Inside a robot's column, one motor's spindle drives a belt pulley above a second motor, through that motor's hollow spindle. Design the link between them; it also carries vacuum up its middle.

Heights are from the lower spindle's top face. There: a 32 mm bore, 8 mm deep, six M4 threads and a 2.5 mm pin on a 42 mm circle, the pin midway between two threads; below it the bore is 28 mm. The upper motor's rotor hub turns round this joint; its bore is 57 mm up to height 7, 51 mm to 22 and 29 mm to 28. The upper spindle's bore is 28 mm from height 28 to 72, then 32 mm for a 25 × 32 × 4 bearing at 73.6. The pulley sits at 78, with an 8 mm bore, five M2.5 screws and a 2.5 mm pin on a 15 mm circle, in six equal steps; seen from above, this pin lies 30° clockwise of the spindle's.

Vacuum comes from a still 5.8 mm stem with an O-ring at −42, and leaves by a similar one at 75; both seal in 6 mm bores. Torque is 6 N m at peak, belt pull 137 N. Twist shows at the wafer, 600 mm out.

Twist decides the diameter. The shaft fills the 28 mm bore but for 0.5 mm all round: 27 mm. Over the 69 mm between flange and bearing, 6 N m twists it by 6000 × 69/(77 000 × 52 000) = 0.0001 rad, or 0.06 mm at the wafer, and only while accelerating. A 20 mm shaft would twist 3.3 times as much.

It is turned from stainless 303 and drilled from both ends. A 54 mm flange, 5 mm thick, bolts to the lower spindle and is centred by a 4 mm pilot. Below it a 20 mm tail reaches down to the stem.

At the top, the journal for the bearing is ground together with the pilot, so both run true. The journal ends flush with the pulley's seat, where a short 8 mm spigot centres the pulley.

The air bore is 5.5 mm and opens to 6 mm for 10 mm at each end, so only the sealing lengths need a good finish.

The part in build123d (millimetres):

```python
"""Inner shaft, upright; z = 0 is the lower end of its tail, 47 below the lower spindle's top face."""

import math
from collections import namedtuple
from build123d import *

FIT = 0.04  # play of a pilot, off the shaft
PRESS = 0.02
JOURNAL_PRESS = 0.005  # a ground journal is so much over the bearing that is pressed on
DRAW = 0.4
LEAD = 0.5  # lead-in chamfer
EDGE = 0.3  # broken edge
GAP = 0.5  # running gap between the links of the arm above
HUB_TOP = 490
HOUSING_H = 80
ARM_MOTOR_Z = 401
WAIST_MOTOR_Z = ARM_MOTOR_Z - HOUSING_H
SPINDLE_TOP = 92
SPINDLE_PCD = 42
SHAFT_END, SHAFT_TAIL, SHAFT_FOOT, SHAFT_FOOT_T, SHAFT_PILOT, SHAFT_D, SHAFT_BORE = 366, 20, 54, 5, 4, 27, 5.5
SHAFT_BEARING = (25, 32, 4)  # bearing 6705 steadies the inner shaft in the upper spindle
COVER_T = 2.5
LINK_ROOM = 18
FLOOR = 4
FIRST_FLOOR = 6
STOREY = LINK_ROOM + COVER_T + GAP
LINK_ZS = [HUB_TOP + GAP, HUB_TOP + GAP + FIRST_FLOOR + STOREY, HUB_TOP + GAP + FIRST_FLOOR + FLOOR + 2 * STOREY]
POST_DOWEL_D = 2.5
THIN = (25, 37, 7)
THIN_ZS = (3.5, 12.5)
THIN_TOP = THIN_ZS[1] + THIN[2]
POST_SPIGOT = 8
POST_SPIGOT_H = 3
POST_TOP_PCD = 15
LONG_PIN = (POST_DOWEL_D, 8)
SEAL_D = 6
SEAL_DEPTH = 10
NO_2, NO_4, QUARTER = 2.18, 2.84, 6.35
THREADS = {NO_2: (0.454, 1.75, 2.5, 4.2), 2.5: (0.45, 2.05, 2.9, 5), NO_4: (0.635, 2.25, 3.2, 5.5), 3: (0.5, 2.5, 3.4, 6),
           4: (0.7, 3.3, 4.5, 8), 5: (0.8, 4.2, 5.5, 9.5), 6: (1, 5, 6.6, 11), QUARTER: (1.27, 5.1, 6.8, 11)}
DRILL_POINT = 140
UP = (0, 0, 1)
DOWN = (0, 0, -1)
Holes = namedtuple("Holes", "at way d depth through thread tap_depth ream bore sunk mouth")
HOLES, SECTIONS = [], []  # the hole table and the turned section of the piece that is built


def polar(r, angle):
    return r * math.cos(math.radians(angle)), r * math.sin(math.radians(angle))


def ring_of(pcd, count, start=0):
    return [polar(pcd / 2, start + 360 * k / count) for k in range(count)]


def level(z, points):
    return [(x, y, z) for x, y in points]


def facing(points, way):
    """A place at each point, with its -z along the way in which a drill or screw goes."""
    return [Plane(origin=p, z_dir=-Vector(way)).location for p in points]


def chamfered(corners):
    """An outline from corners (diameter, z) or (diameter, z, chamfer), as (radius, z)."""
    points, outline = [Vector(c[0] / 2, c[1]) for c in corners], []
    for k, corner in enumerate(corners):
        near = (points[k - 1], points[(k + 1) % len(points)]) if len(corner) > 2 else ()
        outline += [points[k] + (p - points[k]).normalized() * corner[2] for p in near] or [points[k]]
    return [(p.X, p.Y) for p in outline]


def half_section(outline):
    with BuildSketch(Plane.XZ) as section:
        with BuildLine():
            Polyline(outline, close=True)
        make_face()
    return section.sketch


def turned(*corners):
    """Revolves a half section about z."""
    SECTIONS.append(chamfered(corners))
    revolve(half_section(SECTIONS[-1]), Axis.Z)


def drilled(at, way, d, depth, through=True, thread=0, tap_depth=0, ream=False, bore=0, sunk=0, mouth=0):
    HOLES.append(Holes(list(at), tuple(way), d, depth, through, thread, tap_depth, ream, bore, sunk, mouth))
    top = (thread or d) / 2
    rim = bore / 2 or top
    wall = [(mouth / 2, 0), (rim, rim - mouth / 2)] if mouth else [(rim, 0)]
    wall += [(rim, -sunk), (top, -sunk)] if bore else []
    wall += [(top, -tap_depth), (d / 2, -tap_depth), (d / 2, -depth)] if thread and not through else [(top, -depth)]
    point = 0 if through else d / 2 / math.tan(math.radians(DRILL_POINT / 2))
    drill = Solid.revolve(half_section([(0, 0), *wall, (0, -depth - point)]).face(), 360, Axis.Z)
    with Locations(*facing(at, way)):
        add(drill, mode=Mode.SUBTRACT)


def tapped(at, way, m, depth, through=False, broken=False):
    pitch, core = THREADS[m][:2]
    drilled(at, way, core, depth if through else depth + 2 * pitch, through, thread=m, tap_depth=depth, mouth=round(m + 2 * EDGE, 2) if broken else 0)


def clearance(at, way, m, depth):
    drilled(at, way, THREADS[m][2], depth)


def reamed(at, way, d, depth, through=False):
    drilled(at, way, d, depth, through, ream=True, mouth=round(d + 2 * EDGE, 1))


SPINDLE_DOWEL_ANGLE = 30
SPINDLE_SCREWS, SPINDLE_DOWEL = ring_of(SPINDLE_PCD, 6), ring_of(SPINDLE_PCD, 1, SPINDLE_DOWEL_ANGLE)
PULLEY_DOWEL, CENTRE_SCREWS = ring_of(POST_TOP_PCD, 1), ring_of(POST_TOP_PCD, 6)[1:]
SHAFT_FOOT_Z = WAIST_MOTOR_Z + SPINDLE_TOP
SHAFT_TOP = LINK_ZS[0] + FIRST_FLOOR - STOREY - FLOOR + THIN_TOP  # the centre pulley is screwed solid on this face
SHAFT_SEAT = SHAFT_TOP - DRAW - SHAFT_BEARING[2]

foot, top, pilot = SHAFT_FOOT_Z - SHAFT_END, SHAFT_TOP - SHAFT_END, SHAFT_BEARING[1] - FIT
seat, end, spigot, journal = SHAFT_SEAT - SHAFT_END, top + POST_SPIGOT_H, POST_SPIGOT - FIT, SHAFT_BEARING[0] + JOURNAL_PRESS
with BuildPart() as part:
    turned((SEAL_D, 0, LEAD), (SHAFT_TAIL, 0, LEAD), (SHAFT_TAIL, foot - SHAFT_PILOT), (pilot, foot - SHAFT_PILOT, LEAD), (pilot, foot), (SHAFT_FOOT, foot, EDGE),
           (SHAFT_FOOT, foot + SHAFT_FOOT_T, EDGE), (SHAFT_D, foot + SHAFT_FOOT_T), (SHAFT_D, seat), (journal, seat), (journal, top, LEAD), (spigot, top), (spigot, end, EDGE),
           (SEAL_D, end, EDGE), (SEAL_D, end - SEAL_DEPTH), (SHAFT_BORE, end - SEAL_DEPTH), (SHAFT_BORE, SEAL_DEPTH), (SEAL_D, SEAL_DEPTH))
    clearance(level(foot, SPINDLE_SCREWS), UP, 4, SHAFT_FOOT_T)
    reamed(level(foot, SPINDLE_DOWEL), UP, LONG_PIN[0], SHAFT_FOOT_T, through=True)
    tapped(level(top, CENTRE_SCREWS), DOWN, 2.5, 9)
    reamed(level(top, PULLEY_DOWEL), DOWN, LONG_PIN[0] - PRESS, 5)

result = part.part
```
